This is the toy quadcopter's backbone; 200,000 a year. Datum: centre of its deck's top, y to the nose, z up, mm.

Four motor arms, roots 4.6 wide and 6.2 high, lie on the deck and end at x ±8 and y ±14. From x ±17.1 and y ±23.1 inwards their tops slope down to z 1.7, to pass under the circuit board. Their lugs sit at z 3.3, screws at (±17.9, ±4.2) and (±4.2, ±23.9). A landing pulls each screw with 27 N and presses each heel down with 39 N.

Circuit board: underside z 5.1, holes (±11.4, ±15.5). Foam body: rests at z 6.2 on a 43 × 55 outline, one way round only. Top cover: screws (±9, ±22), z 15.7. These, the arms' and the board's are 1.4 × 5 tapping screws.

Below: battery 20 × 37 × 7, centred at y 6.6. Its door closes at z −10, with hooks at x ±11.6, 3 high from z −8.2, passing y 26.4 forwards, and an M2 screw at y −23.4, threaded from z −4.1.

Through the deck: switch lever (14, −9), 3 mm lamps (±14, 9), connector 5.6 × 3.2 at (−6.3, −17.8).

Nearly everything stacks along z, so one injection moulding in PP can carry it all, with a single slide for the two hook slots in the bay's front wall. PP bends before it cracks when the toy falls.

Deck and rim are 0.8 thick. That alone would flex under the heels' 39 N, so two pairs of ribs, 0.9 thick and up to 4.5 high, run from rim to rim. They guide the heels and tie opposite arms together.

The cover's posts are 15.7 tall. I core them 1.7 from below, which leaves walls of about 0.8 like the deck, and tie each to the rim with a gusset. A 7 wide tab on one slanted corner of the rim makes the foam fit one way only.

Board screws go into two bosses, with pegs in the other two holes. Curbs 20.6 apart hold the battery sideways. The door's screw gets a boss for a brass insert, since it is opened for every charge.

The part in CadQuery (millimetres):

```python
"""Tray. Deck with a rim for arms and board above, and the cell's seat below.

The origin is the centre of the deck's top. The levels DOOR_Z to POST_Z, DOOR_SCREW_Z and INSERT_Z count from the floor that the toy stands on.
"""

import math
import cadquery as cq

ROTOR_X, ROTOR_Y = 45.5, 51.5
ROTORS = {"nose": (0, ROTOR_Y), "right": (ROTOR_X, 0), "tail": (0, -ROTOR_Y), "left": (-ROTOR_X, 0)}
HEADINGS = {"nose": 90, "right": 0, "tail": -90, "left": 180}  # the way each arm points
DUCT_D = 45
DOOR_Z = 3.3  # inner face of the battery door
DECK_Z = 13.3  # top of the tray's deck
ARM_Z = 16.6  # seat of the arms' lugs
BOARD_Z = 18.4  # underside of the flight board
RIM_Z = 19.5  # the tray's rim, which the foam's belly is drawn onto
POST_Z = 29  # top of the tray's posts
WALL, DRAFT, ROOT_R = 0.8, 0.6, 0.3
PILOT_D = 1.1
PILOT_DEEP = 4.4
BOSS_D = 3.2
PEG_D = 1.4
HAND_DOT_D, HAND_DOT_H = 1.2, 0.25  # dots under the deck mark the left and right arms, whose propellers turn anticlockwise seen from above
POSTS = [(x, y) for y in (22, -22) for x in (-9, 9)]
TRAY = [(14, 27.5, 2), (21.5, 15.5, 3), (21.5, -15.5, 3), (12.5, -27.5, 2)]  # right half: x, y, corner radius
POST_D, POST_DRAFT, POST_CORE_D, POST_CORE_DEEP = 3, 1, 1.7, 11
RIB_Y, RIB_T, RIB_H = 2.9, 0.9, 4.5  # two pairs of ribs guide the arms' heels and tie opposite arms together
RIM_VENT_W, RIM_VENT_H = 11, 5
KEY_W = 7
KEY_H = 4
DECK_VENTS, DECK_VENT = [(x, y) for y in (11, -11) for x in (-18.3, 18.3)], (3.6, 8)
BAY_FRONT, BAY_WALL, FUNNEL_L, FUNNEL_ANGLE = 26.4, 0.9, 4, 20  # the bay's front wall, whose flared ends steer the door in
CURB_L, CURB_T, CURB_H = 30, 0.8, 1.5  # lips between the cell and the door's sides
CELL_STOP_X, CELL_STOP_W, CELL_STOP_H, CELL_PLAY = -3, 12, 4, 1.3  # stands between the cell and its plug
DOOR_W = 24.2
DOOR_T = 0.8
SKIRT_T = 0.95
DOOR_PLAY = 0.15
HOOK_Z = 1.8
HOOK_H = 3
DOOR_SCREW_Y = -23.4
DOOR_SINK = 1.7
DOOR_SCREW = dict(d=2, pitch=0.4, length=8, thread=3.2, waist=1.4, head_d=4, head_h=1.6)  # captive M2 with the head of ISO 7045
INSERT_D, INSERT_L, INSERT_BOSS_D = 3, 3, 5.4  # brass heat-set insert M2 x 3
DOOR_SCREW_Z = DOOR_Z - DOOR_T + DOOR_SINK
INSERT_Z = DOOR_SCREW_Z + DOOR_SCREW["length"] - INSERT_L
ROOT_W = 4.6
LUG_X = 27.6
LUG_Y = 4.2
LUG_W = 3.4
CELL_L = 37
CELL_Y = 6.6
BOARD_T = 0.8
BOARD_SCREWS, BOARD_PEGS = [(11.4, 15.5), (-11.4, -15.5)], [(-11.4, 15.5), (11.4, -15.5)]
PIGTAIL_AT = (-6.3, -17.8)
SWITCH_AT = (14, -9)
LAMPS = {"green": (14, 9), "red": (-14, 9)}
LAMP_D = 3
SWITCH_LEVER = (2, 1.5, 5)
SWITCH_TRAVEL = 2
BT20 = dict(pitch=2, hole=1.1, body=(7.5, 5.6, 3.2), nose=4.5, mated=12.5)  # BT2.0 battery connector on leads; its housings are estimated


def lean(height, angle=DRAFT):
    return abs(height) * math.tan(math.radians(angle))


def both_sides(half):
    """A closed outline from its right half."""
    return [(x, y) for x, y, *_ in half] + [(-x, y) for x, y, *_ in reversed(half)]


def placed(part, places):
    """Copies of a part at points or locations."""
    return cq.Workplane().pushPoints(places).eachpoint(lambda place: part.val().moved(place))


def rounded_outline(half, inset=0.0):
    """A symmetric wire from its right half's corners and their radii."""
    corners = [cq.Vector(x, y, 0) for x, y in both_sides(half)[::-1]]
    face = cq.Face.makeFromWires(cq.Wire.makePolygon(corners, close=True))
    for x, y, radius in half:
        face = face.fillet2D(radius, [v for v in face.Vertices() if math.hypot(abs(v.X) - x, v.Y - y) < 1e-3])
    outline = face.outerWire()
    return outline.offset2D(-inset)[0] if inset else outline


def drafted(outline, start, end, angle=DRAFT):
    """A prism from the level start to the level end that narrows on its way."""
    return cq.Workplane(outline).toPending().extrude(end - start, taper=angle).translate((0, 0, start))


def hollow(outline, mouth, floor, radius=ROOT_R, angle=DRAFT):
    """The room inside a moulded wall, rounded where it meets its floor."""
    return drafted(outline, mouth, floor, angle).faces("<Z").edges().fillet(radius)


def tapered_section(side, widths):
    """A side view (x, z) made as wide as widths says at each level: (z, width), rising."""
    section = cq.Workplane("YZ").polyline(both_sides([(width / 2, z) for z, width in widths])).close().extrude(ROTOR_Y, both=True)
    return cq.Workplane("XZ").polyline(side).close().extrude(max(width for _, width in widths), both=True).intersect(section)


def rounded_rectangle(width, length, radius):
    return rounded_outline([(width / 2, length / 2, radius), (width / 2, -length / 2, radius)])


def pin(tip_d, root, tip, angle=DRAFT):
    """A round boss or core pin between two levels, with the size of its tip."""
    cone = cq.Solid.makeCone(tip_d / 2 + lean(tip - root, angle), tip_d / 2, abs(tip - root), cq.Vector(0, 0, root), cq.Vector(0, 0, tip - root))
    return cq.Workplane(obj=cone)


def slanted_walls():
    """The middle of each slanted wall of the tray, clockwise from the front right: x runs along it and y points outward."""
    corners = both_sides(TRAY)
    return [
        cq.Location(((x1 + x2) / 2, (y1 + y2) / 2, 0), (0, 0, 1), math.degrees(math.atan2(y2 - y1, x2 - x1)))
        for (x1, y1), (x2, y2) in zip(corners[::2], corners[1::2])
    ]


def pilot_hole(mouth, depth=PILOT_DEEP):
    """The hole for a tapping screw that enters at the level mouth, with its lead-in and draft."""
    radius, taper = PILOT_D / 2, lean(depth) / 2
    profile = [(0, mouth), (radius + 0.2, mouth), (radius + taper, mouth - 0.2), (radius - taper, mouth - depth), (0, mouth - depth)]
    return cq.Workplane("XZ").polyline(profile).close().revolve(360, (0, 0, 0), (0, 1, 0))


def peg(seat, height):
    return cq.Workplane(origin=(0, 0, seat)).circle(PEG_D / 2).extrude(height).faces(">Z").edges().chamfer(0.3)


def hook_slots():
    """The openings in the bay's front wall that take the door's hooks."""
    return (
        cq.Workplane(origin=(0, BAY_FRONT + BAY_WALL / 2, DOOR_Z - DECK_Z + HOOK_Z - DOOR_PLAY))
        .rarray(DOOR_W - SKIRT_T, 1, 2, 1)
        .box(SKIRT_T + 2 * DOOR_PLAY, BAY_WALL, HOOK_H + 3 * DOOR_PLAY, centered=(True, True, False))
    )


def narrowed(corners, inset):
    """An anticlockwise outline with every side moved inward and its corners kept sharp."""
    corners = [cq.Vector(x, y, 0) for x, y in corners]
    sides = [(end - start).normalized() for start, end in zip(corners, corners[1:] + corners[:1])]
    inward = [cq.Vector(-side.y, side.x, 0) for side in sides]
    moved = [corner + (a + b) * (inset / (1 + a.dot(b))) for corner, a, b in zip(corners, inward[-1:] + inward[:-1], inward)]
    return [(corner.x, corner.y) for corner in moved]


def bay_front(start, end):
    """The bay's front wall, which narrows from the level start to the level end."""
    inner, flare, rear = DOOR_W / 2 + DOOR_PLAY, lean(FUNNEL_L, FUNNEL_ANGLE), BAY_FRONT - FUNNEL_L
    plan = both_sides([(inner, BAY_FRONT), (inner + flare, rear), (inner + flare + BAY_WALL, rear + 0.3), (inner + BAY_WALL - 0.1, BAY_FRONT + BAY_WALL)])
    return (
        cq.Workplane(origin=(0, 0, start))
        .polyline(plan)
        .close()
        .workplane(offset=end - start)
        .polyline(narrowed(plan, lean(end - start)))
        .close()
        .loft(ruled=True)
    )


def rib(rotor):
    """One of the deck's ribs, from rim to rim along x; it dips under the arms' lugs."""
    seat, lug, end = ARM_Z - DECK_Z, rotor - LUG_X - LUG_W / 2 - 0.3, rotor - DUCT_D / 2 - 2
    return tapered_section(both_sides([(end, 0), (end, seat), (lug, seat), (lug - 3, RIB_H)]), [(0, RIB_T), (RIB_H + 1, RIB_T - 2 * lean(RIB_H + 1))])


rim, seat, shelf, mouth, post, insert_end = (z - DECK_Z for z in (RIM_Z, ARM_Z, BOARD_Z, DOOR_Z, POST_Z, INSERT_Z))
key_wall, *vent_walls = slanted_walls()

tray = (
    drafted(rounded_outline(TRAY), -WALL, rim)
    .cut(hollow(rounded_outline(TRAY, WALL + lean(rim + WALL)), rim, 0))
    .union(placed(pin(POST_D, 0, post, POST_DRAFT), POSTS))
)
# the posts' roots are the only full circles on the deck
tray = tray.edges("%CIRCLE").filter(lambda e: abs(e.Center().z) < 1e-3 and e.Length() > math.pi * POST_D).fillet(ROOT_R)

key = tapered_section(
    both_sides([(KEY_W / 2, rim), (KEY_W / 2 - 0.1, rim + KEY_H - 1), (KEY_W / 2 - 1, rim + KEY_H)]),
    [(rim, WALL), (rim + KEY_H, WALL - 2 * lean(KEY_H))],
)
tray = (
    tray.union(placed(key, [key_wall * cq.Location((0, -lean(rim + WALL) - WALL / 2, 0))]))
    .cut(placed(drafted(rounded_rectangle(RIM_VENT_W, 4 * WALL, 0.3), rim, rim - RIM_VENT_H, 1), vent_walls))
    .union(bay_front(-WALL, mouth))
    .cut(hook_slots())
)

# curbs, bevelled to lead the door's sides on
outer = DOOR_W / 2 - SKIRT_T - DOOR_PLAY / 3
curbs = (
    cq.Workplane("XZ")
    .polyline([(outer, -WALL), (outer - CURB_T, -WALL), (outer - CURB_T, -WALL - CURB_H), (outer - 0.3, -WALL - CURB_H), (outer, -WALL - CURB_H / 2)])
    .close()
    .extrude(CURB_L / 2, both=True)
    .mirror("YZ", union=True)
)
cell_stop = drafted(rounded_rectangle(CELL_STOP_W, WALL + 0.1, 0.3), -WALL, -WALL - CELL_STOP_H)
tray = tray.union(curbs).union(cell_stop.translate((CELL_STOP_X, CELL_Y - CELL_L / 2 - CELL_PLAY - WALL / 2, 0)))

# a gusset ties each post to the rim
reach = TRAY[0][1] - WALL / 2 - abs(POSTS[0][1])
gusset = drafted(rounded_rectangle(WALL + 0.1, reach, 0.2), 0, rim)
tray = (
    tray.union(placed(gusset, [(x, y + math.copysign(reach / 2, y)) for x, y in POSTS]))
    .cut(placed(pilot_hole(post), POSTS))
    .cut(placed(pin(POST_CORE_D, -WALL, POST_CORE_DEEP - WALL), POSTS))
)

tray = tray.union(placed(rib(ROTOR_X), [(0, -RIB_Y), (0, RIB_Y)])).union(
    placed(rib(ROTOR_Y), [cq.Location((x, 0, 0), (0, 0, 1), 90) for x in (-RIB_Y, RIB_Y)])
)

# each arm lies in a notch, on the deck between two bosses
arms = [cq.Location((*ROTORS[name], 0), (0, 0, 1), HEADINGS[name]) for name in ROTORS]
notches = [arm * cq.Location((-DUCT_D / 2 - 2, 0, 0)) for arm in arms]
lugs = [arm * cq.Location((-LUG_X, y, 0)) for arm in arms for y in (LUG_Y, -LUG_Y)]
tray = (
    tray.cut(placed(drafted(rounded_rectangle(3, ROOT_W + 0.35, 0.1), rim, 0), notches))
    .union(placed(pin(BOSS_D, 0, seat), lugs))
    .cut(placed(pilot_hole(seat, depth=seat), lugs))
)

tray = tray.union(pin(INSERT_BOSS_D, -WALL, insert_end).translate((0, DOOR_SCREW_Y, 0))).cut(
    cq.Workplane(origin=(0, DOOR_SCREW_Y, 0)).circle(INSERT_D / 2).extrude(insert_end)
)

tray = (
    tray.union(placed(pin(BOSS_D, 0, shelf), BOARD_SCREWS))
    .cut(placed(pilot_hole(shelf, depth=shelf), BOARD_SCREWS))
    .union(placed(pin(PEG_D + 1, 0, shelf), BOARD_PEGS))
    .union(placed(peg(shelf, BOARD_T + 0.4), BOARD_PEGS))
)

hand_dots = (
    cq.Workplane(origin=(0, 0, -WALL))
    .rarray(2 * (ROTOR_X - LUG_X), 2 * HAND_DOT_D, 2, 2)
    .circle(HAND_DOT_D / 2)
    .extrude(-HAND_DOT_H)
)
tray = tray.union(hand_dots)

# openings for the switch, the lamps, air and the pigtail with its socket
switch = drafted(rounded_rectangle(SWITCH_LEVER[1] + 1, SWITCH_LEVER[0] + SWITCH_TRAVEL + 1, 0.5), 0, -WALL, 0)
lamps = cq.Workplane().pushPoints(list(LAMPS.values())).circle(LAMP_D / 2 + 0.2).extrude(-WALL)
vent = drafted(rounded_rectangle(*DECK_VENT, 0.8), 0, -WALL, 0)
pigtail = drafted(rounded_rectangle(BT20["body"][1] + 0.3, BT20["body"][2] + 0.6, 0.3), 0, -WALL, 0)
tray = (
    tray.cut(placed(switch, [SWITCH_AT]))
    .cut(lamps)
    .cut(placed(vent, DECK_VENTS))
    .cut(placed(pigtail, [PIGTAIL_AT]))
)

result = tray
```
